The last link of an exoskeleton's little finger anchors both drive cords and holds a ring for the wearer's fingertip. All places are from its hinge pin, 3 mm thick. The link behind has a fork with a 6 mm slot, a floor 5.7 mm behind the pin and ends 5.5 mm past it; the joint bends 30°. The ring, 20 mm outside, has its centre 8.25 mm ahead and 15.2 mm below. It is 3.5 mm wide at its top, with two prongs 2.4 mm wide, 6.6 mm between centres and 5.5 mm long, and drags with up to 35 N. A fingertip cap, 13 mm across, has a socket 10.6 mm wide and 3 mm deep, with a flat 4.3 mm from its axis on the thumb's side. Past the socket the cap is hollow to 10.5 mm from its rim, and the cords are knotted and changed through a window in its back, 6.5 mm long and 3.6 mm wide. The cords, 0.8 mm thick, arrive 3.4 mm below and 4.5 mm above the pin and pull with up to 113 N. Each must be replaceable alone. Twenty a year.

Each cord gets its own stopper knot, so one can be changed while the other stays. The cords run in 2 mm bores that narrow to 1.2 mm at the front face, and the knots bear there. The upper bore falls from 4.5 to 3.4 mm on its way, which brings its knot inside the cap.

The front is a 10.2 mm spigot, 3 mm long, with a flat on one side that sets the cap's angle. It leaves 0.2 mm all round for glue.

A recess in the underside takes the ring's top and both prongs, also with 0.2 mm for the bond. The prongs pass on either side of the closing cord.

The rear tongue is 5.5 mm wide, with a heel that stops the joint at 30°. Crossing bores and a forked recess in so small a body call for printing; I use sintered PA12 and drill only the pin's hole and the knots' necks to size.

CAD program (CadQuery, mm):

```python
"""Little end."""

import math
import cadquery as cq

LEAD_IN = 0.3
PRESS = 0.05
CORD_D = 0.8


class SMALL:
    diameters = (14, 13.8, 13.4, 13)
    reach = 5.5
    tongue = 5.5
    arm = 3.4
    back = 4.5
    end = 11
    end_ring = 8.25
    ranges = (90, 40, 30)
    bores = (18, None, 16)


PIN_BORE = 3.2
FLOOR_PLAY = 0.2
NOSE_PLAY = 0.6
HEEL_INSET = 0.5
CORD_BORE, CORD_SLIT, CORD_MOUTH_R, KNOT_BORE = 2, 2, 1.5, 1.2
CAP_SPIGOT_L = 3
CAP_WALL = 1.4
CAP_FLAT = 1
BOND_LINE = 0.2
RING_WALL = 2
RING_SUNK = 1.3
RING_ROOTS = {24: 5, 21: 4.5, 18: 4.2, 16: 3.5}  # by its bore, a ring widens to this at its root, for the drag of the finger in it
PRONG_W, PRONG_PITCH, PRONG_L = 2.4, 6.6, 5.5  # past the ring's crown


def bore(d, depth, lead=LEAD_IN):
    """A hole down from z = 0, with a chamfered mouth."""
    return (
        cq.Workplane("XZ")
        .polyline([(0, 0), (0, -depth), (d / 2, -depth), (d / 2, -lead), (d / 2 + lead, 0)])
        .close()
        .revolve(360, (0, 0, 0), (0, 1, 0))
    )


def tongue(size, neck, bend):
    """Two plates on a web, round a pin at the origin, rooted at x = -neck. The opening cord wraps the web; the closing cord spans the joint below it.
    Under each plate stands a heel, on which the floor of the fork's slot lands at that bend."""
    nose, web, floor = size.reach - NOSE_PLAY, size.back - CORD_D / 2, size.reach + FLOOR_PLAY
    root, sole = -neck - 0.5, HEEL_INSET - min(size.diameters) / 2
    b = math.radians(bend)
    mid = (math.pi / 2 - b) / 2
    plates = (
        cq.Workplane("XZ")
        .moveTo(root, sole)
        .lineTo((floor + sole * math.sin(b)) / math.cos(b), sole)
        .lineTo(floor * math.cos(b), -floor * math.sin(b))
        .lineTo(nose * math.cos(b), -nose * math.sin(b))
        .threePointArc((nose * math.cos(mid), nose * math.sin(mid)), (0, nose))
        .lineTo(root, nose)
        .close()
        .extrude(size.tongue / 2, both=True)
    )
    plates = plates.faces("<Y or >Y").edges("%CIRCLE").chamfer(LEAD_IN)
    plates = plates.cut(cq.Workplane("XY").box(4 * neck, CORD_SLIT, 4 * neck))

    web_sole = CORD_BORE / 2 - size.arm
    plates = plates.union(
        cq.Workplane("XZ")
        .moveTo(root, web_sole)
        .lineTo(math.sqrt(web**2 - web_sole**2), web_sole)
        .threePointArc((web, 0), (0, web))
        .lineTo(root, web)
        .close()
        .extrude(CORD_SLIT / 2, both=True)
    )

    pin_bore = bore(PIN_BORE - PRESS, size.tongue - 1).translate((0, 0, size.tongue / 2))
    for side in (-1, 1):
        plates = plates.cut(pin_bore.rotate((0, 0, 0), (1, 0, 0), side * 90))
    return plates


def cord_mouth(depth):
    """Rounds the floor of the closing cord's way, at z = -depth, where it leaves a face at x = 0 toward +x"""
    r = CORD_MOUTH_R
    z = 0.1 - depth - r
    return (
        cq.Workplane("XZ")
        .moveTo(0, z)
        .threePointArc((-r + r * math.sqrt(0.5), z + r * math.sqrt(0.5)), (-r, z + r))
        .lineTo(-r, z + r + 0.5)
        .lineTo(0, z + r + 0.5)
        .close()
        .extrude(CORD_BORE / 2 - 0.1, both=True)
    )


def barrel(start, end, d0, d1):
    """A segment's body along x, a little full in the middle."""
    middle = (start + end) / 2, (d0 + d1) / 4 + 0.1
    return (
        cq.Workplane("XY")
        .moveTo(start, 0)
        .lineTo(start, d0 / 2)
        .threePointArc(middle, (end, d1 / 2))
        .lineTo(end, 0)
        .close()
        .revolve(360, (0, 0, 0), (1, 0, 0))
    )


def cord_bores(size, start, end, drop=0):
    """The opening cord's bore falls by the drop along its length."""
    bores = []
    for z, fall in ((-size.arm, 0), (size.back, drop)):
        mouth = cq.Wire.makeCircle(CORD_BORE / 2, cq.Vector(start, 0, z), cq.Vector(1, 0, 0))
        bores.append(cq.Solid.extrudeLinear(mouth, [], cq.Vector(end - start, 0, -fall)))
    return bores


def ring_seat(x, d, bore_d):
    """Takes the ring's crown and prongs, with a bond line all round, under a segment that is d thick at x."""
    middle = RING_SUNK - RING_WALL - (d + bore_d) / 2
    half = RING_ROOTS[bore_d] / 2 + BOND_LINE
    r = bore_d / 2 + RING_WALL + BOND_LINE
    prong = r + PRONG_L
    disc = cq.Workplane("YZ", origin=(x, 0, middle)).circle(r).extrude(half, both=True)
    # two prongs that straddle the closing cord
    prongs = (
        cq.Workplane("YZ", origin=(x, 0, middle + prong / 2))
        .rarray(PRONG_PITCH, 1, 2, 1)
        .rect(PRONG_W + 2 * BOND_LINE, prong)
        .extrude(half, both=True)
    )
    return disc.union(prongs)


def knot_holes(size):
    """On the end of a finger's last segment. Each cord has a stopper knot of its own on one of them"""
    return (
        cq.Workplane("YZ", origin=(size.end + CAP_SPIGOT_L, 0, 0))
        .pushPoints([(0, side * size.arm) for side in (-1, 1)])
        .circle((KNOT_BORE - PRESS) / 2)
        .extrude(-(CAP_SPIGOT_L + 0.5))
    )


size = SMALL

spigot_r = size.diameters[3] / 2 - CAP_WALL
segment = cq.Workplane("YZ", origin=(size.end, 0, 0)).circle(spigot_r).extrude(CAP_SPIGOT_L)
segment = segment.cut(  # a flat clocks the cap
    cq.Workplane("XY")
    .box(CAP_SPIGOT_L, 2 * CAP_FLAT, 2 * spigot_r, centered=(False, False, True))
    .translate((size.end, spigot_r - CAP_FLAT, 0))
)
segment = segment.faces(">X").edges().chamfer(LEAD_IN)
segment = segment.union(barrel(size.reach, size.end, *size.diameters[2:]))
segment = segment.union(tongue(size, size.reach, size.ranges[-1]).rotate((0, 0, 0), (0, 0, 1), 180))
segment = segment.cut(
    cord_mouth(size.arm + CORD_BORE / 2).rotate((0, 0, 0), (0, 0, 1), 180).translate((size.reach, 0, 0))
)
for cord_bore in cord_bores(size, size.reach, size.end, size.back - size.arm):
    segment = segment.cut(cq.Workplane(obj=cord_bore))
segment = segment.cut(knot_holes(size))
segment = segment.cut(ring_seat(size.end_ring, size.diameters[3], size.bores[-1]))

result = segment
```
